- Job: hold a pipette's tip-release pusher on the side of the handle and let it slide 10 mm straight down.
- Datum: the handle's foot and axis, x toward the pusher.
- Handle: 25.8 mm diameter at its shoulder, height 86. Two grooves run from 62 to 86, open at the top, between x = 8.15 and 9.45, and reach in to y = ±7.25. A 26.6 mm ring later covers them at 86.
- Pusher: an acetal half shell, radii 9.5 and 11.2 about x = 8.8, from height 44 up, open below, starting at x = 10.5 up to height 89 and at x = 8.3 above, over the guide. Four 1.8 mm pegs at y = ±6.3, heights 58 and 88.4, end at x = 12.5. The joint is permanent.
- A link of radius 9 about x = 8.8 slides inside, 5 mm down for the pusher's 10; above height 50 it is 9 mm wide. It carries a pinion, 7.2 mm in diameter and 6 mm wide, at x = 14.3, height 81. The guide is slid on from above, over both.
- Thumb load: 25 N down. The pusher's 25° rack also forces it outward.
- 20,000 a year, wiped daily with 70% ethanol.

Acetal slides well on the handle and welds to the acetal pusher, so the guide is an acetal moulding.

Two rails close the gap between shell and handle. Each carries a lip 1 mm thick and 14 mm tall that runs in a groove with 0.15 mm of play and hooks behind its outer edge. The lips resist the rack's outward push of 25 × tan 25° = 11.7 N.

The same lips are the end stops. They start at height 72, so they meet the groove's end after 10 mm; on return they meet the ring at 86. At 25 N their ends see about 25 / (2 × 1.7) = 7 MPa.

Four lugs take the pegs in 1.5 mm holes. A pilot 1.8 mm wide and 0.4 mm deep centres each peg, and the overlap beyond it melts in ultrasonic welding. The lugs stand 9.5 mm apart, which lets the link's narrow part pass. A 1.5 mm floor closes the shell's lower end round the link, with 0.15 mm of clearance.

CAD program (build123d, mm):

```python
"""Pusher guide."""

from build123d import *

PLAY = 0.1
WELD = 0.15
ON = (Align.CENTER, Align.CENTER, Align.MIN)
SHOULDER_R = 12.9
SHOULDER_Z = 86
REST_Z = 89
HANDLE_H = 104.5
REST_R = 13.2
LEAD_IN = 0.4
SIDE_X = 8.8
LINK_R = 9
PUSHER_R = 11.2
EDGE_X = 8.3
TRIM_X = 10.5
GUIDE_Z = 42.5
PUSHER_Z = 44
GEAR_M = 0.6
GEAR_TEETH = 10
GEAR_W = 6
GEAR_X = 14.3
FORK_W = 9
GEAR_R = GEAR_M * GEAR_TEETH / 2
RAIL_Y = 9.2
LIP_Y = 7.4
LIP_Z = 72
PEG_X, PEG_Y, PEG_Z, PEG_R = 14.2, 6.3, (58, 88.4), 0.9
SWEEP_R = REST_R + 0.25


def turned(*points, mode=Mode.ADD, arc=360, toward=None):
    """Revolves (radius, z) corners about Z: all round, or a sector centred on an angle."""
    with BuildSketch(Plane.XZ.rotated((0, 0, 0 if toward is None else toward - arc / 2))) as section:
        Polygon(*points, align=None)
    return revolve(section.sketch, Axis.Z, arc, mode=mode)


def slab(x0, x1, width, z0, z1, y=0, mode=Mode.ADD):
    with Locations(((x0 + x1) / 2, y, z0)):
        return Box(abs(x1 - x0), width, z1 - z0, align=ON, mode=mode)


def side_round(r, z0, z1, mode=Mode.ADD):
    with Locations((SIDE_X, 0, z0)):
        return Cylinder(r, z1 - z0, rotation=(0, 0, 180), align=ON, mode=mode)


with BuildPart() as guide:
    side_round(PUSHER_R + PLAY, GUIDE_Z, REST_Z)
    slab(TRIM_X, 25, 25, PUSHER_Z, REST_Z, mode=Mode.SUBTRACT)
    side_round(LINK_R + 0.15, GUIDE_Z, PUSHER_Z, Mode.SUBTRACT)
    slab(0, TRIM_X, 2 * RAIL_Y, PUSHER_Z, REST_Z, mode=Mode.SUBTRACT)
    slab(0, GEAR_X + GEAR_R + 1.25 * GEAR_M, GEAR_W + 0.6, GUIDE_Z, PUSHER_Z, mode=Mode.SUBTRACT)  # passes the pinion
    for z in PEG_Z:  # lugs for the pusher's pegs
        with BuildSketch(Plane.XY.offset(z)):
            with Locations((SIDE_X, 0)):
                Circle(LINK_R + 0.4)
            Rectangle(2 * PEG_X, 25, mode=Mode.INTERSECT)
            Rectangle(40, FORK_W + 0.5, mode=Mode.SUBTRACT)
        extrude(amount=2, both=True)
        with Locations(*[Pos(PEG_X, side * PEG_Y, z) * Rot(0, 90, 0) for side in (-1, 1)]):
            CounterBoreHole(PEG_R - WELD, PEG_R, LEAD_IN, PEG_X)
    split(bisect_by=Plane.YZ.offset(EDGE_X))
    turned((0, 0), (SHOULDER_R + 0.15, 0), (SHOULDER_R + 0.15, SHOULDER_Z), (SWEEP_R, SHOULDER_Z), (SWEEP_R, HANDLE_H),
           (0, HANDLE_H), mode=Mode.SUBTRACT)
    for side in (-1, 1):  # lips that run in the handle's grooves
        slab(EDGE_X, EDGE_X + 1, 3, LIP_Z, SHOULDER_Z, y=side * (LIP_Y + 1.5))

result = guide.part
```
